A carriage on a take-out robot has an upright plate, and a sheet-metal valve box stands on the plate's top edge and reaches far behind it. Something must carry the box's overhang.

- Fixing: two M6 screws come through the plate, one above the other, 8 and 23 mm below its top edge.
- The box's floor lies level with the plate's top edge. Two M4 screws come down through valve block and floor, 22 and 118 mm behind the plate, in line with the M6 screws.
- Load: about 3 kg, centred 80 mm behind the plate. The carriage accelerates sideways at up to 30 m/s².
- A motor passes underneath, its top 47 mm below the plate's top edge.
- Oil mist and dust are present.
- 800 a year.

This is a short cantilever with four threads, so a length of flat bar does it: 20 x 30 mm aluminium, sawn to 125 mm and tapped in a jig. A folded bracket would need nuts and would be softer sideways.

Sideways acceleration is the worst load: 3 x 30 x 0.08 = 7.2 N m. On the 20 mm width that gives 7,200 / 2,000 = 3.6 MPa, and the bar bends only about 0.01 mm. The 30 mm height takes both M6 screws and still leaves 17 mm above the motor.

The M6 threads are 13 mm deep. With their drill points they end before the first M4 hole, 22 mm from the same face. The M4 threads are 10 mm deep, and the bar runs 7 mm past the rear one.

The part in CadQuery (millimetres):

```python
"""Valve strut.

The plate's rear face lies at y = -80 and its top edge at z = 702; +y runs to the rear, and x = 0 is the bar's middle.
"""

import math
import cadquery as cq

BOTH = (-1, 1)
PITCH = {3: 0.5, 4: 0.7, 5: 0.8, 6: 1, 8: 1.25, 12: 1.75, 16: 2}
GUIDE_H = 30
SEAT_DEPTH = 1
CROSS_Y = (-51, 30)
CROSS_SEAT_Y = CROSS_Y[0] + SEAT_DEPTH
SADDLE_Z = (436, 702)
SADDLE_BACK = CROSS_SEAT_Y - GUIDE_H
ISLAND_AT = (117, -10)
ISLAND_EARS = 48
STRUT_W, STRUT_H, STRUT_END, STRUT_SCREWS = 20, 30, 45, (679, 694)  # carries the valve box


def tap(face, points, m, depth):
    """Blind threads, drilled three pitches deeper."""
    core, drilled = round(m - PITCH[m] + 0.01, 1), depth + 3 * PITCH[m]
    tip = core / 2 / math.tan(math.radians(59))
    thread = (
        cq.Workplane("XZ")
        .polyline([
            (0, 0),
            (m / 2, 0),
            (m / 2, -depth),
            (core / 2, -depth),
            (core / 2, -drilled),
            (0, -drilled - tip),
        ])
        .close()
        .revolve(360, (0, 0), (0, 1))
        .val()
    )
    return face.pushPoints(points).eachpoint(lambda loc: thread.moved(loc), True)


ISLAND_SCREWS = [(ISLAND_AT[0], ISLAND_AT[1] + a * ISLAND_EARS) for a in BOTH]


def make_valve_strut():
    top = SADDLE_Z[1]
    front_face = cq.Workplane("XZ", origin=(0, SADDLE_BACK, 0))
    top_face = cq.Workplane("XY", origin=(0, 0, top))
    return (
        cq.Workplane("XY")
        .box(STRUT_W, STRUT_END - SADDLE_BACK, STRUT_H, centered=(True, False, False))
        .translate((0, SADDLE_BACK, top - STRUT_H))
        .cut(tap(front_face, [(0, z) for z in STRUT_SCREWS], 6, 13))
        .cut(tap(top_face, [(0, y) for _, y in ISLAND_SCREWS], 4, 10))
    )


result = make_valve_strut()
```
